We need a shelf on the front of an upright 3 mm panel on a robot's head, 60 a year. Datum: the panel's front face, its top edge, and the left one of three M4 clearance holes, which lie 40 mm apart and 12 mm below that edge. Screws come from behind.

The shelf's top is level with the edge. It carries a regulator stand, held from below by two M4 screws at 2 and 32 mm to the right, 87 mm out; a cable clamp 78 x 29 mm, M4 at 80.5 mm to the right, 60 ±34 mm out; and a valve bracket on its left side, M3 at 24 and 64 mm out, 13 mm down. Together they weigh 1.2 kg, with their centre 70 mm up and 65 mm out. The head is shaken at 23 m/s² front to back.

An M4 screw holds an earth lug on the inside of the shelf's right side, 53 mm out and 20 mm down. Below the shelf the panel's front carries a circuit board, 51 to 113 mm to the right and 25 to 81 mm down.

The load wants to tear the shelf off its screws. Shaking gives 1.2 x 23 x 0.082 = 2.3 N m about the screw row; the weight of load and shelf adds 1.1 N m. A plain flange 20 mm deep would pry on 8 mm below the screws, with over 400 N.

So I fold both sides down into gussets that reach 84 mm down at the back and bear on the panel with their heels. The lever grows to 72 mm and the pull from tipping forward falls to about 50 N over three screws. Toward the front they taper to 15 mm, as deep as the front lip.

When the load is shaken back toward the panel, the heels don't help. Then 2.3 - 1.1 = 1.2 N m pries on the 6 mm between the screws and the bend above them, with about 200 N. That is the larger pull, but under 70 N a screw, which M4 bears with ease.

The tray is 135 x 105 mm, in 3 mm stainless 304, laser-cut and bent. That seats the stand and the clamp side by side. The right gusset clears the circuit board by 1 mm; half a degree out of square takes 0.7 mm of that, so check this fold with a square. Folds on all four edges need corner reliefs of 7 mm. Pressed-in nuts take the panel, clamp and bracket screws, since the inside is hard to reach. The earth screw's nut is pressed in from outside, so that the lug lies flat on the inside. They must be of the hardened grade for stainless sheet, as plain ones don't bite into 304.

The model, in CadQuery:

```python
"""Head tray.

The origin is the front left corner of its top, with x to the right, y toward the panel and z up.
The panel's front face lies at y = 105, its top edge at z = 0 and the left screw at x = 18.
"""

import cadquery as cq


def row(first, pitch, count):
    return [first + pitch * k for k in range(count)]


def spread(pitch, count):
    return row(-pitch * (count - 1) / 2, pitch, count)


CLEAR = {2.5: 2.9, 3: 3.4, 4: 4.5, 5: 5.5, 6: 6.6, 8: 9}
CLINCH_HOLE = {3: 4.2, 4: 5.4}
STIFF_SHEET = 3
DECK_Z = 700  # height over the floor
SEAT_Z = DECK_Z + 210
X_GUIDE_H = 24
X_PLATE_T = 10
BEAM_AT = cq.Vector(-15, 360, SEAT_Z + X_GUIDE_H + X_PLATE_T)
BEAM_W = 74
MINI_GUIDE_H = 16
CLAMP_PITCH = 68
LANE_Y = 37  # middle of the flat cable on the beam and on the head
HEAD_AT = cq.Vector(370, BEAM_AT.y + BEAM_W + MINI_GUIDE_H, BEAM_AT.z)
CARRIAGE_T = 10
PANEL_AT = HEAD_AT + cq.Vector(0, CARRIAGE_T, 0)
PANEL_TOP = 343
TRAY_X, TRAY_W, TRAY_DEPTH, TRAY_LIP, TRAY_BACK, GUSSET = -153, 135, 105, 15, 20, (39, 84)
TRAY_AT = PANEL_AT + cq.Vector(TRAY_X, -STIFF_SHEET - TRAY_DEPTH, PANEL_TOP)
TRAY_SCREWS = [(x, -12) for x in row(18, 40, 3)]
TRAY_CLAMP_AT = (98.5, BEAM_AT.y + LANE_Y - TRAY_AT.y)
TRAY_EARTH = (52, -20)
STAND_ON, STAND_SCREWS = (0, 3), [(x, 15) for x in row(20, 30, 2)]
LEDGE_SCREWS = [(10, 30), (50, 30)]
LEDGE_ON = (31, -43)


def channel(workplane, width, first_leg, last_leg, length, t):
    """Sheet with a leg bent down at either end of its width."""
    return (
        workplane.moveTo(0, -first_leg)
        .lineTo(0, -2 * t)
        .tangentArcPoint((2 * t, 0), relative=False)
        .lineTo(width - 2 * t, 0)
        .tangentArcPoint((width, -2 * t), relative=False)
        .lineTo(width, -last_leg)
        .lineTo(width - t, -last_leg)
        .lineTo(width - t, -2 * t)
        .tangentArcPoint((width - 2 * t, -t), relative=False)
        .lineTo(2 * t, -t)
        .tangentArcPoint((t, -2 * t), relative=False)
        .lineTo(t, -first_leg)
        .close()
        .extrude(length)
    )


def drill(workplane, points, d, depth):
    return workplane.pushPoints(points).circle(d / 2).extrude(depth)


def about(centre, points):
    return [(centre[0] + u, centre[1] + v) for u, v in points]


def pair_v(centre, pitch):
    return [(centre[0], centre[1] + v) for v in spread(pitch, 2)]


t, relief = STIFF_SHEET, 2 * STIFF_SHEET + 1
gusset = [(relief, -2 * t), (relief, -TRAY_LIP), (TRAY_DEPTH - GUSSET[0], -GUSSET[1]), (TRAY_DEPTH, -GUSSET[1]),
          (TRAY_DEPTH, -TRAY_BACK - t), (TRAY_DEPTH - relief, -TRAY_BACK - t), (TRAY_DEPTH - relief, -2 * t)]

top = cq.Workplane("XY")
left = cq.Workplane("YZ")
right = cq.Workplane("YZ", origin=(TRAY_W, 0, 0))
back = cq.Workplane("XZ", origin=(0, TRAY_DEPTH, 0))

# deck with the front lip and the back flange
tray = channel(cq.Workplane("YZ", origin=(relief, 0, 0)), TRAY_DEPTH, TRAY_LIP, TRAY_BACK, TRAY_W - 2 * relief, t)

# deck with the bends to the gussets
tray = tray.union(
    channel(cq.Workplane("XZ", origin=(0, TRAY_DEPTH - relief, 0)), TRAY_W, TRAY_LIP, TRAY_LIP,
            TRAY_DEPTH - 2 * relief, t)
)

# the gussets' heels bear on the panel
tray = tray.union(left.polyline(gusset).close().extrude(t))
tray = tray.union(right.polyline(gusset).close().extrude(-t))

tray = (
    tray.cut(drill(back, TRAY_SCREWS, CLINCH_HOLE[4], t))
    .cut(drill(top, pair_v(TRAY_CLAMP_AT, CLAMP_PITCH), CLINCH_HOLE[4], -t))
    .cut(drill(top, about(STAND_ON, STAND_SCREWS), CLEAR[4], -t))
    .cut(drill(left, about(LEDGE_ON, LEDGE_SCREWS), CLINCH_HOLE[3], t))
    .cut(drill(right, [TRAY_EARTH], CLINCH_HOLE[4], -t))
)

result = tray
```
